This is the cylinder and backbone of a robot's air gripper. Datum: its rear face, on the piston's axis.

- A 35 mm square adapter closes the rear with four M3 screws on a 26 mm square, a 24.94 mm spigot 6 mm long and a 25 × 1.5 mm O-ring.
- The piston is 24.9 mm across and 16 mm long, with a 7.95 mm rod to the front. A return spring ahead of it is 38 mm long when fitted.
- A crosshead on the rod comes back to 86 mm.
- Two flat cheeks carry the jaws, 16.2 mm apart. Each has M3 screws at 71 mm and 4 mm dowels at 80 mm, all 12 mm either side of the axis.
- A magnetic switch on the left side senses the piston: one M3 screw at 14 mm, 12 mm above the axis.
- Air up to 8 bar; 300 a year.

The adapter sets a 35 mm square outside. A 25 mm bore leaves 5 mm walls, and 8 bar stresses them by only 0.8 × 12.5 / 5 = 2 MPa. The corners have room for the M3 threads.

Spigot, piston and spring add up to 60 mm, so the bore ends there. Beyond it an 8 mm hole guides the rod over 25 mm. Both bores are cut in one set-up, since piston and rod share an axis.

From 65 mm on, the body is milled to a neck 16.2 mm thick, which spaces the cheeks. It ends at 85 mm, 1 mm short of the crosshead.

The spring's room must breathe as the piston moves, so a 2.5 mm vent opens at 54 mm. A 1.2 mm recess at the rear holds the O-ring.

Aluminium lets the switch sense the magnet through the wall. I saw the piece from square bar and mill it; grease limits wear in the bores.

CAD program (build123d, mm):

```python
"""Gripper body."""

from build123d import *

GRIP_W, GRIP_BORE, GRIP_L, GRIP_ROOM, GRIP_NECK, GRIP_SCREWS = 35, 25, 85, 60, 65, 26
PISTON_ROD = 8
JAW_T = 16
CHEEK_GAP = JAW_T + 0.2
CHEEK_SCREWS = [(-12, 71), (12, 71)]
CHEEK_DOWELS = [(-12, 80), (12, 80)]
PIN_SEAT = 3.98
GRIP_SWITCH_Y = 14
GRIP_SWITCH_SCREW = 12
PITCH = {3: 0.5, 4: 0.7, 5: 0.8, 6: 1, 8: 1.25, 10: 1.5, 12: 1, 14: 1.5, 22: 1.5, 30: 1.5, 32: 1.5}
G8, G4 = 9.73, 13.16  # ISO 228 G1/8 and G1/4
PITCH |= {G8: 0.907, G4: 1.337}
X, Y, Z, ORIGIN = Vector(1, 0, 0), Vector(0, 1, 0), Vector(0, 0, 1), (0, 0, 0)
UP, CUT = (Align.CENTER, Align.CENTER, Align.MIN), Mode.SUBTRACT
SIDES = (-1, 1)


def at(x=0, y=0, z=0, way=Z, x_dir=None):
    """A place whose z axis points along way."""
    return Plane((x, y, z), x_dir=x_dir or (Y if abs(way.X) > 0.9 else X), z_dir=way).location


def square(pitch):
    return [(i * pitch / 2, k * pitch / 2) for i in SIDES for k in SIDES]


def block(x0, x1, y0, y1, z0, z1, mode=Mode.ADD):
    with Locations(((x0 + x1) / 2, (y0 + y1) / 2, (z0 + z1) / 2)):
        Box(abs(x1 - x0), abs(y1 - y0), abs(z1 - z0), mode=mode)


def boss(d, length, way, *points, mode=Mode.ADD):
    with Locations(*[at(*p, way=way) for p in points]):
        Cylinder(d / 2, length, align=UP, mode=mode)


def drill(d, depth, way, *points):
    boss(d, depth, way, *points, mode=CUT)


def sink(d, outer, way, *points):
    with Locations(*[at(*p, way=way) for p in points]):
        Cone(outer / 2, d / 2, (outer - d) / 2, align=UP, mode=CUT)


def seat(d, depth, way, *points):
    """A reamed or bored hole with its lead-in."""
    drill(d, depth, way, *points)
    sink(d, d + 1, way, *points)


def tap(d, depth, way, *points):
    """A blind thread, with three pitches of core hole below it."""
    drill(d, depth, way, *points)
    drill(round(d - PITCH[d], 1), depth + 3 * PITCH[d], way, *points)


def outline(*points, plane=Plane.XY):
    """A face through corners (u, v) or rounded corners (u, v, radius)."""
    if sum(p[0] * q[1] - p[1] * q[0] for p, q in zip(points, points[1:] + points[:1])) < 0:
        points = points[::-1]
    with BuildSketch(plane) as face:
        Polygon(*[p[:2] for p in points], align=None)
        for u, v, radius in (p for p in points if len(p) == 3):
            fillet(face.vertices().sort_by_distance((u, v, 0))[0], radius)
    return face.sketch


def rounded(u0, u1, v0, v1, r, plane=Plane.XY):
    return outline((u0, v0, r), (u1, v0, r), (u1, v1, r), (u0, v1, r), plane=plane)


half = GRIP_W / 2
with BuildPart() as body:
    extrude(rounded(-half, half, -half, half, 3, Plane.XZ), amount=GRIP_L, dir=Y)
    for s in SIDES:
        block(-half, half, GRIP_NECK, GRIP_L, s * CHEEK_GAP / 2, s * half, CUT)
    drill(GRIP_BORE + 4, 1.2, Y, ORIGIN)  # O-ring 25 x 1.5
    seat(GRIP_BORE, GRIP_ROOM - 1.2, Y, (0, 1.2, 0))
    drill(PISTON_ROD, GRIP_L, Y, ORIGIN)
    tap(3, 8, Y, *[(x, 0, z) for x, z in square(GRIP_SCREWS)])
    drill(3, GRIP_W, Z, *[(*p, -half) for p in CHEEK_SCREWS])
    seat(PIN_SEAT, CHEEK_GAP, -Z, *[(*p, CHEEK_GAP / 2) for p in CHEEK_DOWELS])
    tap(3, 5, X, (-half, GRIP_SWITCH_Y, GRIP_SWITCH_SCREW))
    drill(2.5, half, Z, (0, GRIP_ROOM - 6, -half))  # vents the spring's room

result = body.part
```
